Needed: the piston for a double-acting cylinder that shuts a digging grab. 200 a year.

- Bore 70 mm, 210 bar on either side.
- The 40 mm rod ends in a shoulder, with a 1.5 mm chamfer round its edge. Beyond it come a 28 mm seat, 11 mm long with its own O-ring, a 4 mm thread relief, and an M24 × 2 thread ending 35 mm from the shoulder.
- Extending, it pushes the rod with 80.8 kN. Retracting, it pulls with 54.4 kN.
- Fully back, it stops flat against the cylinder bottom, and the rod's end must not touch first.
- At the front, oil enters from the side into a 73 mm chamber, 9 mm deep. If the grab's lips wear down, the piston may come to rest on the chamber's floor, and oil must still get in.
- Metal must not rub on the bore.
- It is fitted from the rod's end, inside no more than the bore's diameter.

One turned piece of C45, 36 mm long, screws onto the rod. It covers the rod's end by 1 mm, so the piston takes the stop at the bottom.

Pushing goes through the rod's shoulder: 21 × (3,848 - 616) = 67.9 kN on about 370 mm², or 184 MPa. The remainder acts on the rod's end directly. Pulling goes through 20 mm of engaged thread. Oil creeps under the shoulder as far as the O-ring, so the thread bears 67.9 kN too, at about 100 MPa in shear.

The body is 69.6 mm in diameter and does not touch the bore. A 9.7 mm wide groove takes a guide ring, and a 4.2 mm groove behind it takes the seal.

The front 6 mm is a nose of only 54 mm diameter. If it lands on the chamber's floor, a ring of oil stays open round it and can push the piston back.

Two 6 mm holes in the rear face are meant to take a pin spanner, so that no tool has to reach round the outside. The piston as drawn lacks them: the model cuts them from the rear face backward, into the air. They must run 6 mm forward into the piston, 22 mm either side of its axis.

Nothing in the piston's shape locks it on the rod, and the load reverses at every stroke, so a plain thread could work loose and the piston unscrew inside the cylinder. The M24 × 2 threads are therefore degreased and fitted with an oil-resistant, medium-strength thread locker, which must cure before the cylinder is filled. Once its holes are there, the pin spanner can still undo it.

The model, in build123d:

```python
"""Piston."""

from build123d import *

def stepped(*steps):
    """Points (r, z) of a turned contour. Each step: diameter, from, to, and the chamfers at its two ends (negative in a bore)."""
    points = []
    for d, z0, z1, c0, c1 in steps:
        points += [(d / 2 - c0, z0), (d / 2, z0 + abs(c0)), (d / 2, z1 - abs(c1)), (d / 2 - c1, z1)]
    return list(dict.fromkeys(points))


BORE = 70
PISTON_L = 36
PISTON_NOSE = 6
PISTON_SEAT = 28
PISTON_SEAT_L = 12
ROD_THREAD = 24  # fitted with thread locker, as the load reverses at every stroke
PISTON = stepped((BORE - 0.4, -PISTON_L, -PISTON_NOSE, 0.5, 0.5), (54, -PISTON_NOSE, 0, 0, 0.5))
PISTON_BORE = stepped((ROD_THREAD, -PISTON_L, -PISTON_SEAT_L, 0, 0), (PISTON_SEAT, -PISTON_SEAT_L, 0, 0, -1))
PISTON_SEAL, PISTON_GUIDE = (59, -30.2, -26), (67, -21.7, -12)  # grooves to ISO 7425 and 10766
SPANNER_HOLES, SPANNER_D, SPANNER_DEPTH = [(-22, 0), (22, 0)], 6, 6


def half_section(contour):
    with BuildSketch(Plane.XZ, mode=Mode.PRIVATE) as section:
        Polygon((0, contour[0][1]), *contour, (0, contour[-1][1]), align=None)
    return section.sketch


def ring_section(groove, other_d):
    """Section of a groove (diameter, from, to), or of the ring in it, as far as another diameter."""
    d, z0, z1 = groove
    with BuildSketch(Plane.XZ, mode=Mode.PRIVATE) as section:
        with Locations(((d + other_d) / 4, (z0 + z1) / 2)):
            Rectangle(abs(d - other_d) / 2, z1 - z0)
    return section.sketch


with BuildPart() as piston:
    revolve(half_section(PISTON), Axis.Z)
    revolve(half_section(PISTON_BORE), Axis.Z, mode=Mode.SUBTRACT)
    for groove in (PISTON_SEAL, PISTON_GUIDE):
        revolve(ring_section(groove, BORE), Axis.Z, mode=Mode.SUBTRACT)
    with Locations(*[(*at, -PISTON_L) for at in SPANNER_HOLES]):
        Hole(SPANNER_D / 2, SPANNER_DEPTH)

result = piston.part
```
